Needed: the upper housing of a wing servo, 50,000 a year. It closes the gearbox, holds the output bearing and mounts the servo. Datum: case centre, z up from the servo's underside; mm.

- Middle case: joint z 20.5, 28.4 x 13.1; lips 0.5 thick, 0.6 high, centred at y ±5.78 (19 long), x ±13.43 (4.6 long).
- Four 1.4 forming screws at x ±12.5, y ±4.9, tips at z 25.2.
- Frame: face z 20.5, two grommets for ø4.5 holes, 35.2 apart; 46 long at most.
- Bearing ø8 x 2 at x -7, underside z 27.9, 96 N; outer ring's bore ø7; shaft ø4 passes.
- Output wheel ø10.9, z 22.7 to 25.3; its lug, 1.6 wide, reaches radius 5.2 up to z 27.5. It swings 180 degrees, centred on -x; stop it 5 degrees beyond each end, at 0.31 N m.
- Gear pins: ø1.2 at x 0.2, top z 30.1, 52 N; ø1 at x 6.2, top z 28.9. Gears end at z 27.2. The first pin carries wheels of ø10.4 up to z 21 and ø9.8 from z 25.7; the second a ø10 wheel up to z 22.2 and a ø3.2 pinion from z 25.3.
- An arm turns above z 31.9.

One moulding in PBT-GF30 puts the bearing seat, both pin sockets and the mounting tabs in fixed relation, and its core forms all the inner seats together.

The roof lies at z 31 over the bearing and falls in an arc toward the other end. Small domes rise where the pins need depth: 2.8 mm of socket for the ø1.2 pin and 1.6 mm for the ø1 pin. The bearing's shoulder is open to ø7, so it touches the outer ring only.

The output wheel nearly fills the width. The side walls give way beside it and keep about 0.85 mm. Two ribs run in from the walls to meet the lug. At stall it presses with 0.31 / 0.0046 = 67 N on 2.1 mm², or 32 MPa.

The tabs are 1.7 mm thick and 41 mm overall. Each hole opens to the tab's end by a 1.8 mm slot. The screws form their own threads in 1.2 mm pilot holes.

CAD program (FreeCAD, mm):

```python
"""Top case."""

import math
import FreeCAD as App
import Part
from FreeCAD import Vector

CASE_L, CASE_T, CASE_R = 28.6, 13.3, 0.9  # at the lower seam
LOW_SEAM, HIGH_SEAM, ROOF = 7.0, 20.5, 31.0
WALL, DRAFT = 1.0, 0.5
EDGE_R = 0.3
STEP_X = 0.3  # where the high roof ends
ARCH_R, ARCH_X, ARCH_Z = 60, -4, 29.2  # the low roof: its radius and crown
TAB_SPAN, TAB_T, TAB_R = 41.0, 1.7, 1.0
MOUNT_PITCH, MOUNT_D, MOUNT_SLOT = 35.2, 4.5, 1.8  # for RC servo grommets with eyelets and 2 mm screws
COLLAR_D, COLLAR_H, SHAFT_HOLE_D = 9.0, 0.5, 4.4  # round the output
DOME_D, LOW_DOME_Z = 4.4, 29.8  # the roof rises over each gear pin's socket
LIP_T = 0.5
LIP_PLAY = 0.05
REBATE_H = 0.8
SIDE_LIP_L, END_LIP_L = 19.0, 4.6
LEAD_IN = 0.2
SCREW_X, SCREW_Y = 12.5, 4.9
PILOT_D = 1.2
PILOT_DEPTH = 5.3
BOSS_R = 1.7
STAGE_1 = (0.2, 9, 51, 0.4, 0.04)
STAGE_3 = (0.25, 10, 38, 0.4, 0.03)
STAGE_4 = (0.3, 13, 35, 0.4, 0.03)
OUTPUT_X = -7.0
MIDDLE_X = OUTPUT_X + STAGE_4[0] * (STAGE_4[1] + STAGE_4[2]) / 2
MOTOR_X = MIDDLE_X + STAGE_1[0] * (STAGE_1[1] + STAGE_1[2]) / 2
TRAVEL, OVERTRAVEL = 180, 5
SEAT_PLAY = 0.03
LONG_PIN_D, LONG_PIN_L, LONG_PIN_Z = 1.2, 12, 18.1  # 2.0 deep in the deck and 2.8 in the roof; 87 N at stall, 52 of them in the roof, press both sockets with about 15 MPa
SHORT_PIN_D, SHORT_PIN_L, SHORT_PIN_Z = 1.0, 6.8, 22.1  # 1.8 deep in the hood and 1.6 in the roof, where 19 N at stall press the socket with 12 MPa
PIN_BOSS_D = 3.2
PIN_SLIP = 0.005
PIN_ROOM = 0.2
THRUST_D = 1.8  # the roof's face over the second gear, which the third wheel passes
GEAR_PLAY, GEAR_GAP, TIP_ROOM = 0.1, 0.4, 0.2  # at each end of a stack; between faces that pass, of which 0.2 is always left; round the tips
FIRST_Z, FIRST_WHEEL_W, SECOND_WHEEL_W = 20.2, 0.8, 0.8
THIRD_WHEEL_W, THIRD_PINION_W = 1.5, 3.1
FIRST_PINION_W = SECOND_WHEEL_W + 2 * GEAR_GAP
THIRD_Z = FIRST_Z + FIRST_WHEEL_W + FIRST_PINION_W
GEAR_TOP = THIRD_Z + THIRD_PINION_W + THIRD_WHEEL_W
BUSH_D = 5.02
BEARING_D = 8
BEARING_W = 2
OUTER_RING_BORE = 7.0
BEARING_Z = ROOF - 1.1 - BEARING_W
BEARING_SLIP = 0.01
NECK_Z = THIRD_Z + THIRD_PINION_W - GEAR_GAP
STOP_T = 1.6
STOP_RIB_T = 1.6
PINS = [
    (MIDDLE_X, LONG_PIN_Z, LONG_PIN_D, LONG_PIN_L),
    (MOTOR_X, SHORT_PIN_Z, SHORT_PIN_D, SHORT_PIN_L),
]
SLOPE = math.tan(math.radians(DRAFT))
TOP_INSET = (HIGH_SEAM - LOW_SEAM) * SLOPE  # the middle case narrows by its draft


def screw_places():
    return [(x, y) for x in (-SCREW_X, SCREW_X) for y in (-SCREW_Y, SCREW_Y)]


def box(x, y, z, length, width, height):
    """A box that stands at z, centred on (x, y)."""
    return Part.makeBox(length, width, height, Vector(x - length / 2, y - width / 2, z))


def rounded(x, y, z, length, width, radius):
    """The outline of a rounded rectangle, centred on (x, y)."""
    arcs = []
    for i, (sx, sy) in enumerate(((1, 1), (-1, 1), (-1, -1), (1, -1))):
        centre = Vector(x + sx * (length / 2 - radius), y + sy * (width / 2 - radius), z)
        angles = [math.radians(90 * i + turn) for turn in (0, 45, 90)]
        arcs.append([centre + Vector(radius * math.cos(a), radius * math.sin(a), 0) for a in angles])
    edges = []
    for arc, following in zip(arcs, arcs[1:] + arcs[:1]):
        edges.append(Part.Arc(*arc).toShape())
        edges.append(Part.LineSegment(arc[2], following[0]).toShape())
    return Part.Wire(edges)


def drafted(x, y, length, width, radius, height, slope=SLOPE):
    """A rounded block on the upper seam that narrows upwards by its slope."""
    inset = height * slope
    bottom = rounded(x, y, HIGH_SEAM, length, width, radius)
    top = rounded(x, y, HIGH_SEAM + height, length - 2 * inset, width - 2 * inset, radius - inset)
    return Part.makeLoft([bottom, top], True, True)


def tip_d(module, teeth, shift):
    return module * (teeth + 2 + 2 * shift)


def pinion_of(stage):
    return stage[0], stage[1], stage[3]


def wheel_of(stage):
    return stage[0], stage[2], -stage[3]


def arch(lower=0.0):
    """All that lies under the low roof."""
    return Part.makeCylinder(
        ARCH_R - lower, 2 * CASE_T, Vector(ARCH_X, CASE_T, ARCH_Z - ARCH_R), Vector(0, -1, 0)
    )


def top_case_room():
    """The hollow of the top case: under the low roof, and up to the bearing's seat."""
    height = BEARING_Z - HIGH_SEAM
    inset = WALL + TOP_INSET
    hollow = drafted(0, 0, CASE_L - 2 * inset, CASE_T - 2 * inset, CASE_R - TOP_INSET, height)
    # The screw bosses fill the corners and widen upwards
    reach = 4
    size = 2 * (reach + BOSS_R)
    for x, y in screw_places():
        boss_x, boss_y = x + math.copysign(reach, x), y + math.copysign(reach, y)
        hollow = hollow.cut(drafted(boss_x, boss_y, size, size, BOSS_R, height, -SLOPE))
    low_roof = box(ARCH_X + CASE_L / 2, 0, HIGH_SEAM, CASE_L, CASE_T, ROOF - HIGH_SEAM).cut(arch(WALL))
    hollow = hollow.cut(low_roof)
    # Two pockets core the roof beside the seat
    for y in (-4.1, 4.1):
        pocket = Part.makeCylinder(1.1, ROOF - BEARING_Z, Vector(STEP_X - 2.2, y, BEARING_Z - WALL))
        hollow = hollow.fuse(pocket)
    # The side walls give way a little to the output wheel, and the low roof to the second gear's pinion
    wheel_h = NECK_Z + GEAR_GAP - HIGH_SEAM
    wheel_r = tip_d(*wheel_of(STAGE_4)) / 2 + TIP_ROOM
    wheel = Part.makeCone(wheel_r + wheel_h * SLOPE, wheel_r, wheel_h, Vector(OUTPUT_X, 0, HIGH_SEAM))
    hollow = hollow.fuse(wheel.common(box(OUTPUT_X, 0, HIGH_SEAM, BUSH_D, CASE_T, wheel_h)))
    pinion = Part.makeCylinder(
        tip_d(*pinion_of(STAGE_3)) / 2 + TIP_ROOM,
        THIRD_WHEEL_W,
        Vector(MOTOR_X, 0, GEAR_TOP + GEAR_GAP - THIRD_WHEEL_W),
    )
    return hollow.fuse(pinion).removeSplitter()


def stop_ribs():
    """Two ribs, from the side walls in to the bearing's way; the stop lug meets each with its flat side."""
    reach = BEARING_D / 2 + SEAT_PLAY
    bottom = NECK_Z + GEAR_GAP
    ribs = []
    for way in (-1, 1):
        rib = Part.makeBox(
            CASE_T / 2 - WALL / 2 - reach,
            STOP_RIB_T,
            BEARING_Z - bottom,
            Vector(reach, -way * (STOP_T + STOP_RIB_T) / 2 - STOP_RIB_T / 2, bottom),
        )
        rib.rotate(Vector(0, 0, 0), Vector(0, 0, 1), 180 - way * (TRAVEL / 2 + OVERTRAVEL))
        rib.translate(Vector(OUTPUT_X, 0, 0))
        ribs.append(rib)
    return ribs


def make_top_case():
    half_l, width = CASE_L / 2 - TOP_INSET, CASE_T - 2 * TOP_INSET
    radius = CASE_R - TOP_INSET

    high = drafted((STEP_X - half_l) / 2, 0, STEP_X + half_l, width, radius, ROOF - HIGH_SEAM)
    high = high.makeFillet(EDGE_R, [e for e in high.Edges if e.BoundBox.ZMin > ROOF - 0.01])

    low = drafted((ARCH_X + half_l) / 2, 0, half_l - ARCH_X, width, radius, ROOF - HIGH_SEAM)
    low = low.common(arch()).Solids[0]
    low_roof = max(low.Faces, key=lambda f: f.CenterOfMass.z)
    low = low.makeFillet(EDGE_R, low_roof.Edges)

    case = high.fuse(low).removeSplitter()

    # Mounting tabs with their slotted holes
    case = case.fuse(drafted(0, 0, TAB_SPAN, width, TAB_R, TAB_T)).removeSplitter()
    for way in (-1, 1):
        hole = Part.makeCylinder(MOUNT_D / 2, TAB_T, Vector(way * MOUNT_PITCH / 2, 0, HIGH_SEAM))
        slot = box(way * TAB_SPAN / 2, 0, HIGH_SEAM, TAB_SPAN - MOUNT_PITCH, MOUNT_SLOT, TAB_T)
        case = case.cut(hole.fuse(slot))

    # Collar round the output
    case = case.fuse(
        Part.makeCone(COLLAR_D / 2, COLLAR_D / 2 - COLLAR_H, COLLAR_H, Vector(OUTPUT_X, 0, ROOF))
    )

    # Domes over the gear pins
    for x, top in ((MIDDLE_X, ROOF), (MOTOR_X, LOW_DOME_Z)):
        height = top - GEAR_TOP
        top_r = DOME_D / 2 - height * math.tan(math.radians(2))
        dome = Part.makeCone(DOME_D / 2, top_r, height, Vector(x, 0, GEAR_TOP))
        dome = dome.makeFillet(EDGE_R, [e for e in dome.Edges if e.BoundBox.ZMin > top - 0.01])
        case = case.fuse(dome).removeSplitter()

    case = case.cut(top_case_room())

    # Rebates and pilot holes
    side_y, end_x = (size / 2 - TOP_INSET - WALL + LIP_T / 2 for size in (CASE_T, CASE_L))
    rebate_t = LIP_T + 2 * LIP_PLAY
    for way in (-1, 1):
        case = case.cut(box(0, way * side_y, HIGH_SEAM, SIDE_LIP_L + 2 * LIP_PLAY, rebate_t, REBATE_H))
        case = case.cut(box(way * end_x, 0, HIGH_SEAM, rebate_t, END_LIP_L + 2 * LIP_PLAY, REBATE_H))
    for x, y in screw_places():
        place = Vector(x, y, HIGH_SEAM)
        case = case.cut(Part.makeCylinder(PILOT_D / 2, PILOT_DEPTH, place))
        case = case.cut(Part.makeCone(PILOT_D / 2 + LEAD_IN, PILOT_D / 2, LEAD_IN, place))

    # Bearing seat, whose shoulder touches the outer ring only
    seat = Vector(OUTPUT_X, 0, BEARING_Z)
    case = case.cut(Part.makeCylinder((BEARING_D + BEARING_SLIP) / 2, BEARING_W, seat))
    case = case.cut(Part.makeCone(BEARING_D / 2 + LEAD_IN / 2, BEARING_D / 2, 2 * LEAD_IN, seat))
    case = case.cut(Part.makeCylinder(OUTER_RING_BORE / 2, BEARING_W + 0.2, seat))
    case = case.cut(Part.makeCylinder(SHAFT_HOLE_D / 2, ROOF + COLLAR_H - BEARING_Z, seat))

    # Stop ribs
    for rib in stop_ribs():
        case = case.fuse(rib)
    case = case.removeSplitter()

    # Thrust faces and upper sockets of the two gear pins
    for (x, z, d, length), boss_d in zip(PINS, (PIN_BOSS_D, THRUST_D)):
        place = Vector(x, 0, GEAR_TOP + GEAR_PLAY)
        case = case.fuse(Part.makeCylinder(boss_d / 2, WALL, place)).removeSplitter()
        depth = z + length + PIN_ROOM - GEAR_TOP - GEAR_PLAY
        case = case.cut(Part.makeCylinder((d + PIN_SLIP) / 2, depth, place))
        case = case.cut(Part.makeCone(d / 2 + LEAD_IN, d / 2, LEAD_IN, place))
    return case.removeSplitter()


result = make_top_case()
Part.show(result)
```
